Wanted: the thrust rod of an electric cylinder with 150 mm stroke. Datum: the piston's front face, which the rod seats against.

- The piston has a nose with an M48 x 2 thread, 24 mm long. The joint must be locked against turning, and the nose can be spotted 5.5 mm from the datum to 21 mm radius.
- The free end lies at 246 mm. It takes plugs with an M48 x 2 thread, up to 40 mm long. One of them has a plain waist, 42 mm across and 12 mm long, and needs a removable lock there.
- A 32 mm ball screw reaches 160 mm into the rod.
- The rod slides in a 55 mm bush, U-cup and wiper.
- It carries 30 kN, push and pull.
- The surroundings are dusty, with oil mist. 600 a year.

Bush and seals want a hard, smooth 55 mm surface, and the ball screw wants a hollow middle. Chromed hollow bar of hardened shaft steel, 55 x 46 mm, is sold with both, so only its ends are turned and threaded.

The 46 mm bore is close to the core of M48 x 2, so the threads need hardly any boring. It leaves 7 mm around the screw. Each thread runs 2 mm further than its plug and ends in a relief 48.5 mm wide. The free end has a plain mouth, 4 mm deep. Its face, 50 to 53 mm across, bears most: 30,000 / 243 mm² = 124 MPa.

Two M5 set screws, opposite each other at 5.5 mm, enter the spotted pockets of the piston's nose. A third M5 hole, 8 mm from the free end, lets a screw bear on the plug's waist. It marks no thread there, so the plug still comes out.

The part in CadQuery (millimetres):

```python
"""Short rod."""

import math
import cadquery as cq

EDGE, LEAD_IN = 0.5, 1  # chamfers on edges, and on seats and spigots
RELIEF = 3


class LARGE:
    rod = 55
    nut_flange_t = 12
    spigot = 14
    piston = 75
    rod_bore, rod_thread, end_thread, end_length, thread = 46, 48, 48, 40, 24


SPARE = 5
STROKE_SHORT = 150
FLANGE_T = 25
BUMPER_T = 6
REAR_SEAT = 12
THREAD_SPARE = 2
ROD_HOME = 46  # how far a rod stands out at home
ROD_MOUTH = 4  # plain recess ahead of the thread in a short rod's free end
LOCK = 5
LOCK_Z = 5.5
PAD_LOCK_Z = 8
PAD_LOCK_ANGLE = 150


def rear_stop(s):
    """The piston's rear face when the nut meets the rear bumper."""
    return REAR_SEAT + BUMPER_T + s.nut_flange_t


def barrel_length(s, stroke):
    return rear_stop(s) + s.piston + stroke + 2 * SPARE + BUMPER_T + s.spigot


def rod_length(s, stroke):
    """From the piston's front face to the rod's end."""
    return barrel_length(s, stroke) + FLANGE_T + ROD_HOME - (rear_stop(s) + SPARE + s.piston)


def side(angle, r, z):
    """A face r from the axis that looks outward at this angle; its x runs along the cylinder."""
    c, s = math.cos(math.radians(angle)), math.sin(math.radians(angle))
    return cq.Plane(origin=(r * c, r * s, z), xDir=(0, 0, 1), normal=(c, s, 0))


def round_piece(*corners):
    """A round piece whose half section runs through corners (diameter, z)."""
    return (
        cq.Workplane("XZ")
        .polyline([(d / 2, z) for d, z in corners])
        .close()
        .revolve(360, (0, 0), (0, 1))
    )


def inside_thread(d, length, z, way, recess=0):
    """The room of a fine inside thread and its relief for a plug of this length, from the end at z inward."""
    inner, mouth = z + way * (length + THREAD_SPARE), d + 2 * EDGE
    plain = [(mouth + 2 * EDGE, z), (mouth, z + way * EDGE)] if recess else []
    return round_piece((0, z), *plain, (mouth, z + way * recess), (d, z + way * (recess + EDGE)), (d, inner),
                       (d + EDGE, inner), (d + EDGE, inner + way * RELIEF), (0, inner + way * RELIEF))


s, length = LARGE, rod_length(LARGE, STROKE_SHORT)
part = (
    round_piece((s.rod_bore, 0), (s.rod - 2 * EDGE, 0), (s.rod, EDGE),
                (s.rod, length - LEAD_IN), (s.rod - 2 * LEAD_IN, length), (s.rod_bore, length))
    .cut(inside_thread(s.rod_thread, s.thread, 0, 1))
    .cut(inside_thread(s.end_thread, s.end_length, length, -1, ROD_MOUTH))
)
for angle, z in [(90, LOCK_Z), (270, LOCK_Z), (PAD_LOCK_ANGLE, length - PAD_LOCK_Z)]:
    part = part.cut(cq.Workplane(side(angle, s.rod / 2, z)).circle(LOCK / 2).extrude(-s.rod / 2))

result = part
```
